- Job: the top rail of a floor stand for an ankle therapy machine. It ties two cross bars to two uprights.
- The stand uses 20 × 40 mm slotted profile throughout, with slot 6 and two 4.2 mm cores 20 mm apart. Here it lies flat, 20 mm high.
- Datum: the foot-side end. One cross bar butts against this end, the other against the far end at 452 mm. Each has screws for M5 threads in line with the cores.
- The uprights stand under it, centred at 72 and 364 mm. Their cores, threaded M5, lie 10 mm to each side of the centre line.
- Load: up to 400 N down on either cross bar, whose centre is 20 mm beyond the end.
- Indoors, wiped with disinfectant.
- 150 a year.

The neighbours fix the section and the length, so this is a 452 mm length of 6063-T6 profile, sawn and anodised against the disinfectant. What remains is how it grips them. At both ends I tap the two cores M5, 17 mm deep.

The uprights' screws come down from above, and there the slot is in the way: a head resting on its thin lips would bend them and lose its clamping force. I therefore counterbore 10 mm wide and 6.5 mm deep. The slot's floor lies 6.1 mm down, so the head bears on the solid core. A 5.5 mm hole runs on through.

The counterbores also mark the weakest section. The longer overhang, from the upright at 364 mm to the cross bar's centre, is 108 mm: 400 N × 0.108 m = 43 N m. On roughly 1,000 mm³ that is about 43 MPa, which is little for this alloy.

CAD program (FreeCAD, mm):

```python
"""Beam. z runs along it from the foot-side end, and +y is up. UPRIGHT_X and CROSS_BAR_X count from the machine's ankle axis, 174 mm from that end."""

import FreeCAD as App
import Part
from FreeCAD import Vector

PROFILE_W, PROFILE_H, CORE_D, CORE_PITCH = 40, 20, 4.2, 20
PROFILE_R = 1.5
PROFILE_SLOT = [(3.1, 10), (3.1, 8.2), (5.5, 8.2), (5.5, 6.6), (2.8, 3.9)]
PROFILE_VOID = [(6.1, 2.8), (2.7, 6.2), (2.7, 8.2)]
CORE_THREAD = 17
CORE_SEAT_D, CORE_SEAT_DEPTH = 10, 6.5  # counterbores through the slots' lips, so that screw heads bear on the solid core
UPRIGHT_X = (-102, 190)
CROSS_BAR_X = (-194, 298)
BEAM_X, BEAM_LENGTH = CROSS_BAR_X[0] + PROFILE_W / 2, CROSS_BAR_X[1] - CROSS_BAR_X[0] - PROFILE_W
CLEARANCE = {3: 3.4, 4: 4.5, 5: 5.5, 6: 6.6, 8: 9}
Y, Z = Vector(0, 1, 0), Vector(0, 0, 1)

CORES = [side * CORE_PITCH / 2 for side in (-1, 1)]


def polygon(points):
    """A face in the XY plane with these corners."""
    return Part.Face(Part.makePolygon([Vector(x, y, 0) for x, y in points + points[:1]]))


def profile_section():
    w, h = PROFILE_W - 2 * PROFILE_R, PROFILE_H - 2 * PROFILE_R
    outline = Part.makePlane(w, h, Vector(-w / 2, -h / 2, 0)).makeOffset2D(PROFILE_R)
    slot = polygon(PROFILE_SLOT + [(-x, y) for x, y in PROFILE_SLOT[::-1]])
    openings = []
    for side in (-1, 1):
        core = Vector(side * CORE_PITCH / 2, 0, 0)
        openings.append(Part.Face(Part.Wire(Part.makeCircle(CORE_D / 2, core))))
        for turn in (0, 180, -90 * side):
            openings.append(slot.rotated(Vector(0, 0, 0), Z, turn).translated(core))
    half = PROFILE_VOID + [(-x, y) for x, y in PROFILE_VOID[::-1]]
    openings.append(polygon(half + [(-x, -y) for x, y in half]))
    return outline.cut(openings).Faces[0]


def tapped_profile(length):
    """A length of profile with both cores tapped M5 at both ends."""
    profile = profile_section().extrude(Z * length)
    threads = [
        Part.makeCylinder(2.5, CORE_THREAD, Vector(x, 0, z))
        for z in (0, length - CORE_THREAD)
        for x in CORES
    ]
    return profile.cut(threads)


def seated_hole(origin, through):
    """A hole for a core screw, from origin down through the profile."""
    hole = Part.makeCylinder(CLEARANCE[5] / 2, through, origin, -Y)
    seat = Part.makeCylinder(CORE_SEAT_D / 2, CORE_SEAT_DEPTH, origin, -Y)
    return hole.fuse(seat).removeSplitter()


BEAM_HOLES = [Vector(y, PROFILE_H / 2, x - BEAM_X) for x in UPRIGHT_X for y in CORES]

beam = tapped_profile(BEAM_LENGTH)
beam = beam.cut([seated_hole(origin, PROFILE_H) for origin in BEAM_HOLES])

result = beam.removeSplitter()
Part.show(result)
```
